Each joint of a toy robot's arm is driven through this part, which sits on the knurled 2 mm shaft of a small motor running at 12,500 rpm with up to 0.00093 N m, and which must hold the joint still when the motor is off. Counting from the motor's front face, a boss stands out 1.6 mm, the shaft ends at 9 mm, and the axis of an acetal wheel crosses at 10.5 mm, 12 mm to the side; the wheel has 36 straight teeth of module 0.5 and is 3 mm wide. The wheel pushes back along the shaft with about 2 N at most, moves last a few seconds, the mesh is greased, and 60,000 are wanted each year.

Holding without power means a single-start worm with a small lead angle. The wheel's pitch radius is 9 mm, which leaves 3 mm for the worm: a pitch diameter of 6 mm and a lead angle of atan(0.5/6) = 4.8°. It locks at any friction above about 0.08. Dry nylon on acetal exceeds that well, with about 0.2, but grease can bring it down to 0.1 or less, so the thread alone does not make the hold sure. At 0.05, a push of 2 N would turn the worm with 2 N × 3 mm × tan(4.8° − 3.0°) = 0.2 N mm, which the drag of the motor's brushes and magnets would have to hold. Each joint must therefore be tried under its full load, motor off, with the grease that will be used; if it creeps, the grease must be changed.

The thread rubs at π × 0.006 × 12,500/60 = 3.9 m/s. I choose nylon because it runs better against acetal than acetal on itself; grease and short moves keep it cool. Moulding splits it along the axis, and a core forms the bore.

The wheel's tips dip into the worm over about 4.2 mm each side of the crossing. The thread runs from 6.5 to 14 mm and covers most of that. Behind it a plain neck, 4.5 mm thick, starts at 2.2 mm, clear of the motor's boss. The bore is 1.96 mm, a press fit on the knurl over 6.8 mm. It is blind, with 1.5 mm of solid end.

The part in build123d (millimetres):

```python
"""Worm."""

import math
from build123d import *

PIN_DRAFT = 0.55
CUT = Mode.SUBTRACT


def tan(degrees):
    return math.tan(math.radians(degrees))


FINE = 0.5
PRESSURE = 20
THINNING = 0.13
WORM_D, WORM_START, WORM_NECK, WORM_MESH, WORM_END = 6, 2.2, 6.5, 10.5, 14  # lengths from the motor's front
MOTOR_SHAFT = 2
ON_MOTOR = MOTOR_SHAFT - 0.04  # bore of a gear that is pressed on the knurled shaft


def outline(corners, inset=0.0, z=0.0):
    """A closed wire through corners (x, y) or (x, y, radius), moved inward by inset."""
    spots = [Vector(c[0], c[1], z) for c in corners]
    hand = math.copysign(1, sum(a.cross(b).Z for a, b in zip(spots, spots[1:] + spots[:1])))
    bends = []
    for k, spot in enumerate(spots):
        come, go = (spot - spots[k - 1]).normalized(), (spots[(k + 1) % len(spots)] - spot).normalized()
        turn = math.atan2(come.cross(go).Z, come.dot(go))
        left = Vector(-come.Y - go.Y, come.X + go.X).normalized() / math.cos(turn / 2)
        spot, radius = spot + left * hand * inset, corners[k][2] if len(corners[k]) > 2 else 0
        if radius:
            radius = max(radius - inset * hand * math.copysign(1, turn), 0.2)
            reach = radius * abs(math.tan(turn / 2))
            bends.append([spot - come * reach, spot + left * math.copysign(radius * (1 - math.cos(turn / 2)), turn), spot + go * reach])
        else:
            bends.append([spot])
    edges = []
    for bend, following in zip(bends, bends[1:] + bends[:1]):
        if len(bend) > 1:
            edges.append(Edge.make_three_point_arc(*bend))
        if (bend[-1] - following[0]).length > 1e-5:
            edges.append(Edge.make_line(bend[-1], following[0]))
    return Wire(edges)


def turned(profile, spot=(0, 0), at=Plane.XY):
    """A profile of corners (radius, z), revolved about the plane's normal through spot."""
    return at * (Pos(*spot) * Solid.revolve(Face(Plane.XZ * outline(profile)), 360, Axis.Z))


def blind(spot, mouth, floor, d, at=Plane.XY, draft=PIN_DRAFT):
    """A cored hole with a lead-in, d across at its floor."""
    r, way = d / 2 + abs(floor - mouth) * tan(draft), math.copysign(1, floor - mouth)
    return turned([(0, mouth - way * 0.1), (r + 0.4, mouth - way * 0.1), (r, mouth + way * 0.3), (d / 2, floor), (0, floor)], spot, at)


def worm_gap(module):
    """Width of a worm's groove at its root."""
    return module * (math.pi / 2 + THINNING - 2.5 * tan(PRESSURE))


def worm(module, pitch_d, start, neck, mesh, end):
    """A single-start, right-handed worm with a plain neck; its groove crosses +x at mesh."""
    lead, root, tip = math.pi * module, pitch_d / 2 - 1.25 * module, pitch_d / 2 + module
    first = mesh - lead * math.ceil((mesh - neck) / lead + 0.5)
    narrow, wide = worm_gap(module) / 2, worm_gap(module) / 2 + (tip + 0.1 - root) * tan(PRESSURE)
    section = Face(Plane.XZ * outline([(root, first - narrow), (tip + 0.1, first - wide), (tip + 0.1, first + wide), (root, first + narrow)]))
    turn = Solid.sweep(section, Wire([Edge.make_helix(lead, lead, root, (0, 0, first))]), is_frenet=True)
    with BuildPart() as part:
        add(turned([(0, start), (root - 0.1, start), (root - 0.1, neck), (tip, neck), (tip, end - 0.5), (tip - 0.5, end), (0, end)]))
        for k in range(math.ceil((end - first) / lead + 0.5)):
            add(Pos(0, 0, k * lead) * turn, mode=CUT)
    return part.part


with BuildPart() as part:
    add(worm(FINE, WORM_D, WORM_START, WORM_NECK, WORM_MESH, WORM_END))
    add(blind((0, 0), WORM_START, WORM_END - 1.5, ON_MOTOR, draft=0), mode=CUT)

result = part.part
```
